A sealed box keeps a sprayer's 72 V electrics dry. Its floor is an aluminium shelf, and its wall comes in two halves. This is the rear half.

Datum: the shelf's top face, at the middle of the box.
- The front half ends 420 to each side, on the line through the middle. The two must meet there flush outside.
- The rear face is 187.5 behind the middle.
- A flat aluminium rim for the lid lies on the walls, 160 up.
- A battery switch goes through the rear face 215 to the right, 115 up. Its thread is M48, and its sealing flange is 64 across.
- A breather with an M12 thread goes through 300 to the left, 115 up.
- Both are held by nuts inside, and seal on a flat face.
- Spray drift, rain and shaking. No water may enter at any joint.
- 100 a year.

Every joint is a possible leak, so I bend the corners and leave as few seams as I can. One strip, folded twice into a U, makes the rear face and both half ends. Only two upright seams are left, where it meets the front half.

It is 1.5 mm aluminium 5052, which bends without cracking at a 2 mm inside radius, resists the damp, and can be TIG welded all round to shelf, rim and front half. The walls carry only the lid and the fittings, and shelf and rim stiffen their edges.

Outside, it measures 840 × 187.5 and is 160 high. The laser cuts both holes while the sheet is flat: 48.3 mm for the switch and 12.3 for the breather, each 0.3 over its thread. The switch's flange ends 13 mm below the rim, so it seals on flat sheet.

The model, in CadQuery:

```python
"""Box back. The origin is on the shelf's top face, 747.5 ahead of the box's middle; x points to the left, y to the rear."""

import cadquery as cq

THIN_T = 1.21
HOOD_T = 1.52
HULL_T = 1.9
SHELF_T = 3.04
BEAM_T = 3.42
BEND_R = {THIN_T: 1.5, HOOD_T: 2, HULL_T: 2.5, SHELF_T: 4, BEAM_T: 4}
RAIL_TOP = 580
CAP_H = 19.05
WING_Z = RAIL_TOP - CAP_H
SHELF_Z = WING_Z + SHELF_T
BOX_X = 420
BOX_Y = (560, 935)
BOX_H = 160
CONNECTORS = {"Power": (48, 1.5, 55, 12, 64), "Signal": (30, 1.5, 36, 12, 48), "Coax": (11.11, 0.907, 14, 8, 18)}  # thread, pitch, the nut's flats, grip, the plug's length
SOCKET_Z = SHELF_Z + 115
ISOLATOR_X = -215
BREATHER_X = 300


def block(x, y, r):
    """A block from the box's middle to y, x to both sides, with its rear corners rounded."""
    return (
        cq.Workplane("XY", origin=(0, BOX_MID, 0))
        .box(2 * x, y - BOX_MID, BOX_H, centered=(True, False, False))
        .edges("|Z and >Y")
        .fillet(r)
    )


BOX_MID = sum(BOX_Y) / 2
holes = [(CONNECTORS["Power"][0], ISOLATOR_X), (12, BREATHER_X)]

y = BOX_Y[1]
r = BEND_R[HOOD_T]
wall = block(BOX_X, y, r + HOOD_T).cut(block(BOX_X - HOOD_T, y - HOOD_T, r))
for d, x in holes:
    wall = wall.cut(
        cq.Workplane("XZ", origin=(x, y, SOCKET_Z - SHELF_Z))
        .circle((d + 0.3) / 2)
        .extrude(3, both=True)
    )

result = wall
```
